- Foot of a chromed basin tap: it carries the square column, covers the basin's hole and keeps splashes out of it.
- Datum: the hole's axis and the basin's top.
- Below: a basin with a 35 mm hole, in a flat land 65 mm square. A 42 × 3 O-ring seals against the basin.
- Above: the column's foot, 47 mm square, stands 6 mm over the basin. It has a seat 42 mm square and 3 deep, with corners of R5.5, front and rear bowed out 0.6, and a 0.4 chamfer round its mouth. The column must not turn on the plinth.
- Two hoses and a stud pass through, within 16 mm of the axis.
- A stud pulls column and basin together with at least 1.1 kN.
- Wet, with bathroom cleaners; visible all round.
- 50,000 a year.

The piece is a visible frame with a seal room below and a key above, so I die cast it in zinc, then polish and chrome it. That forms both faces without machining.

- **Outside:** 55 mm square, corners R9. This covers the seal, which is over 48 mm across, and stays inside the 65 mm land. The sides lean 1.5° for draft.
- **Seal room:** 2.4 deep, which squeezes the 3 mm cord by 20%. A 43 mm boss stretches the ring by 2.4%, so it stays on while the tap is lowered.
- **Bearing:** a 2 mm outer rim and the boss rest on the basin, so the squeeze is set by metal and not by the nut's torque.
- **Key:** a spigot 41.8 mm square and 2.5 high enters the column's seat with 0.1 of play a side and 0.5 to spare in depth. Being square, it stops turning.
- **Bore:** 35 mm at the top, widening to 39 at the basin, so it draws downward and clears hoses and stud.

The model, in CadQuery:

```python
"""Plinth."""

import cadquery as cq

PLINTH_W, PLINTH_H, PLINTH_R, PLINTH_EDGE_R = 55, 6, 9, 0.6
PLINTH_WALL, SPIGOT_H, SPIGOT_PLAY, DECK_HOLE = 2, 2.5, 0.1, 35  # for a 35 mm basin hole
SEAL_ROOM = 2.4
SEAL_BOSS = 43
WIDTH, CORNER, EDGE_R = 47, 8, 1
BOW = 0.8  # the column's front and rear are bowed out, and the spigot follows them
HALF = WIDTH / 2
REGISTER_WALL = 2.5


def bowed(x0, x1, inset=0):
    """An outline as wide as the column, from x0 to x1, less the inset all round; each end has a bow and a corner radius."""
    x0, x1, half = x0 + inset, x1 - inset, HALF - inset
    bow = BOW * (half / HALF) ** 2
    a, b = x0 + bow, x1 - bow
    return (
        cq.Sketch()
        .arc((a, half), (x0, 0), (a, -half))
        .segment((a, -half), (b, -half))
        .arc((b, -half), (x1, 0), (b, half))
        .segment((b, half), (a, half))
        .assemble()
        .vertices()
        .fillet(CORNER - inset)
    )


def rounded_square(width, radius):
    return cq.Sketch().rect(width, width).vertices().fillet(radius)


plinth = (
    cq.Workplane("XY")
    .placeSketch(rounded_square(PLINTH_W, PLINTH_R))
    .extrude(PLINTH_H, taper=1.5)
    .faces(">Z")
    .edges()
    .fillet(EDGE_R)
    .faces("<Z")
    .edges()
    .fillet(PLINTH_EDGE_R)
)

# keys into the column
spigot = (
    cq.Workplane("XY", origin=(0, 0, PLINTH_H))
    .placeSketch(bowed(-HALF, HALF, inset=REGISTER_WALL + SPIGOT_PLAY))
    .extrude(SPIGOT_H, taper=3)
)

# room for the base seal
seal_room = (
    cq.Workplane("XY")
    .placeSketch(rounded_square(PLINTH_W - 2 * PLINTH_WALL, PLINTH_R - PLINTH_WALL))
    .extrude(SEAL_ROOM, taper=3)
)
seal_boss = cq.Workplane(obj=cq.Solid.makeCone(SEAL_BOSS / 2 - 0.07, SEAL_BOSS / 2 + 0.07, SEAL_ROOM))

plinth = plinth.union(spigot).cut(seal_room).union(seal_boss)

# the ceiling of the seal room and the foot of the spigot
ceiling = cq.selectors.BoxSelector(
    (-PLINTH_W, -PLINTH_W, SEAL_ROOM - 0.1), (PLINTH_W, PLINTH_W, SEAL_ROOM + 0.1), boundingbox=True
)
spigot_foot = cq.selectors.BoxSelector(
    (-HALF, -HALF, PLINTH_H - 0.1), (HALF, HALF, PLINTH_H + 0.1), boundingbox=True
)
plinth = plinth.edges(ceiling + spigot_foot).fillet(0.4)

deck_hole = cq.Workplane(obj=cq.Solid.makeCone(DECK_HOLE / 2 + 2, DECK_HOLE / 2, PLINTH_H + SPIGOT_H))

result = plinth.cut(deck_hole)
```
